This part closes a strain wave reducer in a robot's wrist and carries the outer end of its input shaft. Zero is the reducer's outer flange face, plus is outward.

The cap centres in a 70 H7 bore in the forearm, which ends at +2. Eight M3 screws on a 63 mm circle, first at 22.5°, pass through cap and reducer. An O-ring in the reducer's face lies between 52 and 56 mm across. The reducer's rim, 44 mm across, turns flush with zero. Its rotor has a recess 24 across down to -7, with a hub 10.4 across up to -4.5.

An 8 x 16 x 5 bearing must sit from -4.5 to +0.5, fixed both ways, under 210 N radial load. The shaft is 10 mm across outside it and needs a 10 x 16 x 4 seal. A pulley starts at +8. Grease has to go in and air out from outside. It runs warm, up to 40 K above the shop. 300 a year.

The bearing has to reach into the rotor's recess, so the cap grows a nose 22 mm across and 5.5 long. It clears the recess by 1 mm all round and 1.5 mm at the bottom.

The cap is turned from C45 and its bearing seat is ground 0.005 mm tight. In aluminium that fit would be lost when warm: 16 mm × 11 millionths × 40 K = 0.007 mm.

The bearing stands on a 1 mm shoulder with a 13 mm bore, which the hub passes, and a snap ring in a groove holds it from outside. The seal fills the last 4 mm, up to +6.5, which is 1.5 mm short of the pulley.

The flange is 4 mm thick. Its inner face is relieved by 2 mm between 23 and 50 mm across, so the turning rim doesn't rub. The relief stops 1 mm inside the O-ring's groove.

Two M5 holes on a 44 mm circle open into it, one for grease and one for air.

CAD program (CadQuery, mm):

```python
"""B bearing cap. z points outward, and the reducer's outer flange face, the brief's zero, lies at z = 45."""

import cadquery as cq

PLAY = 0.04  # off the diameter of a spigot
PRESS = 0.01  # of a bearing's tight ring, and the play of its sliding ring; half of it on miniature bearings
CLEARANCE = {3: 3.4}
WAVE17 = dict(flange=70, length=26, spigot=50, circle=63, screw=3)
SHAFT_SEAL = (10, 16, 4)
B_OUTPUT_Y = 19
SLEEVE_END = 51.5
SEAL_Y = SLEEVE_END - SHAFT_SEAL[2]
OUTER_BEARING = SEAL_Y - 5
CAP_BEARING, SNAP_RING = OUTER_BEARING - 2, (13, 16.5, 1.2)  # at B a snap ring SB 16 lies between bearing and seal

B_CAP_Y = B_OUTPUT_Y + WAVE17["length"]
SEAT_688 = 16 - PRESS / 2
B_RELIEF = (23, WAVE17["spigot"], B_CAP_Y, B_CAP_Y + 2)  # over the flexspline's rim and the generator: bore, outside, from, to
SNAP_Y = CAP_BEARING + 5
SNAP_GROOVE = (SNAP_RING[1], SNAP_Y, SNAP_Y + SNAP_RING[2] + 0.1)  # across, from, to
EDGE = 0.3


def turned(corners):
    """Revolves a section of (radius, level) corners."""
    return cq.Workplane("XZ").polyline(corners).close().revolve(360, (0, 0), (0, 1))


start, flange_top = CAP_BEARING - 1, B_CAP_Y + 4
nose_r, flange_r, cover_r = 22 / 2, (WAVE17["flange"] - PLAY) / 2, 56 / 2
bore_r, seat_r = 13 / 2, SEAT_688 / 2

outside = turned([
    (0, start),
    (nose_r - EDGE, start),
    (nose_r, start + EDGE),
    (nose_r, B_CAP_Y),
    (flange_r - EDGE, B_CAP_Y),
    (flange_r, B_CAP_Y + EDGE),
    (flange_r, flange_top - EDGE),
    (flange_r - EDGE, flange_top),
    (cover_r, flange_top),
    (cover_r, SLEEVE_END - EDGE),
    (cover_r - EDGE, SLEEVE_END),
    (0, SLEEVE_END),
])

inside = turned([
    (0, start),
    (bore_r + EDGE, start),
    (bore_r, start + EDGE),
    (bore_r, CAP_BEARING - EDGE),
    (bore_r + EDGE, CAP_BEARING),
    (seat_r, CAP_BEARING),
    (seat_r, SLEEVE_END - EDGE),
    (seat_r + EDGE, SLEEVE_END),
    (0, SLEEVE_END),
])

relief = (
    cq.Workplane("XY", origin=(0, 0, B_RELIEF[2]))
    .circle(B_RELIEF[1] / 2)
    .circle(B_RELIEF[0] / 2)
    .extrude(B_RELIEF[3] - B_RELIEF[2])
)

snap_groove = (
    cq.Workplane("XY", origin=(0, 0, SNAP_GROOVE[1]))
    .circle(SNAP_GROOVE[0] / 2)
    .extrude(SNAP_GROOVE[2] - SNAP_GROOVE[1])
)

screws = (
    cq.Workplane("XY", origin=(0, 0, flange_top))
    .polarArray(WAVE17["circle"] / 2, 22.5, 360, 8)
    .circle(CLEARANCE[WAVE17["screw"]] / 2)
    .extrude(-4)
)

grease = (
    cq.Workplane("XY", origin=(0, 0, SLEEVE_END))
    .pushPoints([(44 / 2, 0), (-44 / 2, 0)])
    .circle(5 / 2)
    .extrude(-(SLEEVE_END - B_RELIEF[3]))
)

result = outside.cut(inside).cut(screws).cut(grease).cut(relief).cut(snap_groove)
```
